At the lower end of an outdoor fuse, 100 A has to pass from a brass hinge to a line clamp, both bolted to one bent steel bracket. This conductor lies between them and the bracket, and 20,000 are needed a year.

The bracket is 28 mm wide and 4 mm thick, with an outside bend radius of 8 mm. Datum is the corner where its top face and its rear face would meet. An M8 bolt passes through the top face 22 mm ahead and clamps the hinge down; another passes through the rear face 31 mm below and clamps the line terminal. Both are carriage bolts with their heads on the bracket's inner side and square necks 8 mm across and 5 mm long. The hinge leaves a throat 28.6 mm wide for the conductor.

Without this strap the current would run through galvanised steel, which conducts far worse. Pure copper strip, 28 x 1.5 mm, gives 42 mm² and 2.4 A/mm².

The bolt necks are 5 mm long and the bracket 4 mm thick, so each neck stands 1 mm into the strap. Its holes are therefore 9 mm squares, not round. Beside them 19 x 1.5 = 28.5 mm² remains, or 3.5 A/mm². That is acceptable, because hinge and clamp press on the copper there and share the current.

The strap is blanked, pierced and bent once. Its inside radius of 8 mm lies snugly round the bracket's bend. Both legs run about 12 mm past their bolts, for contact area. At 28 mm wide it has 0.3 mm of play on each side in the hinge's throat, so it cannot turn as the bolt is tightened. The corners are rounded to 3 mm.

CAD program (FreeCAD, mm):

```python
"""Lower strap.

The brief's datum, the corner of the bracket's top and rear faces, lies at x = 43.5, z = -5.5. Ahead is +X, up is +Z.
"""

import math

import FreeCAD as App
import Part
from FreeCAD import Vector

BAR_W = 28
BOLT_X = 65.5
BRACKET_T = 4
COPPER_T = 1.5
BRACKET_R = 1.5 * BRACKET_T  # on the middle line
SQUARE_HOLE = 9
HINGE_T = 4
TERMINAL_X = 45.5
LOW_TERMINAL = -36.5
STRAP_END = 78


def bent_strip(x, level, bottom, t, r, width, corner_r):
    """A strip whose middle line lies in XZ, with rounded corners at its ends."""
    def point(px, pz):
        return Vector(px, -width / 2, pz)

    h = t / 2
    cx, cz = x + r, level - r  # centre of the bend
    outer = (r + h) * math.sqrt(0.5)
    inner = (r - h) * math.sqrt(0.5)

    profile = Part.Wire([
        Part.LineSegment(point(STRAP_END, level + h), point(cx, level + h)).toShape(),
        Part.Arc(point(cx, level + h), point(cx - outer, cz + outer), point(x - h, cz)).toShape(),
        Part.LineSegment(point(x - h, cz), point(x - h, bottom)).toShape(),
        Part.LineSegment(point(x - h, bottom), point(x + h, bottom)).toShape(),
        Part.LineSegment(point(x + h, bottom), point(x + h, cz)).toShape(),
        Part.Arc(point(x + h, cz), point(cx - inner, cz + inner), point(cx, level - h)).toShape(),
        Part.LineSegment(point(cx, level - h), point(STRAP_END, level - h)).toShape(),
        Part.LineSegment(point(STRAP_END, level - h), point(STRAP_END, level + h)).toShape(),
    ])
    strip = Part.Face(profile).extrude(Vector(0, width, 0))
    corners = [e for e in strip.Edges if abs(e.Length - t) < 1e-4]
    return strip.makeFillet(corner_r, corners)


def square_hole(centre, normal):
    """For the neck of an M8 carriage bolt, DIN 603."""
    hole = Part.makeBox(SQUARE_HOLE, SQUARE_HOLE, 2 * BRACKET_T,
                        Vector(-SQUARE_HOLE / 2, -SQUARE_HOLE / 2, -BRACKET_T))
    corners = [e for e in hole.Edges if abs(e.Length - 2 * BRACKET_T) < 1e-4]
    hole = hole.makeFillet(0.75, corners)
    hole.Placement = App.Placement(centre, App.Rotation(Vector(0, 0, 1), normal))
    return hole


def terminal_strip(x, level, t, r, bottom):
    """Runs from the hinge bolt back and down to the lower line clamp."""
    strip = bent_strip(x, level, bottom, t, r, BAR_W, 3)
    strip = strip.cut(square_hole(Vector(BOLT_X, 0, level), Vector(0, 0, 1)))
    return strip.cut(square_hole(Vector(x, 0, LOW_TERMINAL), Vector(1, 0, 0)))


apart = (BRACKET_T + COPPER_T) / 2

result = terminal_strip(TERMINAL_X - apart, -HINGE_T - COPPER_T / 2, COPPER_T, BRACKET_R + apart, LOW_TERMINAL - 12)
Part.show(result)
```
